- Job: stiffen a track pod's 12 mm steel side plate round the drive motor's nose, and pass the sprocket's load into a rib.
- Datum: the plate's outboard face, on the motor's axis.
- Motor nose: 150 mm diameter and fixed up to 36 mm from the face; beyond that a 148 mm hub that turns.
- Sprocket: its back face stands at 56 mm.
- Rib: 20 mm steel plate, running radially from the pod's pivot, to be joined to this part.
- Track horns sweep outside a diameter of 226 mm, from 33 mm off the face outward.
- Load: in a skid turn on the pod's tip, 9.8 kN upward in the track's middle plane, 66 mm out, and 6.9 kN sideways at 171 mm below the axis; together about 1.8 kN·m.
- Mud and water all round. 160 a year.

The moment wants a closed section round the motor, welded to the plate and to the rib. A plain ring does that. It is sawn from 168.3 x 10 mm tube and then bored to size: hot-finished tube may be 1% off in diameter and a tenth off in wall, and an 8 mm wall left as rolled could so lose 1.6 mm a side and foul the motor's nose. I choose S355, which welds readily to the steel plate and rib.

The bore is 152 mm: 1 mm clear of the fixed nose all round and 2 mm clear of the turning hub. The outside is 168 mm, an 8 mm wall, which keeps 29 mm inside the sweep of the track horns. As a tube in bending its section modulus is about 154,000 mm³, so 1.8 kN·m gives 12 MPa. Stress gathers where the rib lands, and the wall is there for that.

A length of 48 mm gives the rib a long weld and still leaves 8 mm to the sprocket.

CAD program (FreeCAD, mm):

```python
"""Motor collar. Stiffens the inner plate round the motor's nose, and hands its load to the rib"""

import FreeCAD as App
import Part
from FreeCAD import Vector


def make_ring(bore, outside, high):
    return Part.makeCylinder(outside / 2, high).cut(Part.makeCylinder(bore / 2, high))


MOTOR_COLLAR = (152, 168, 48)

result = make_ring(*MOTOR_COLLAR)
Part.show(result)
```
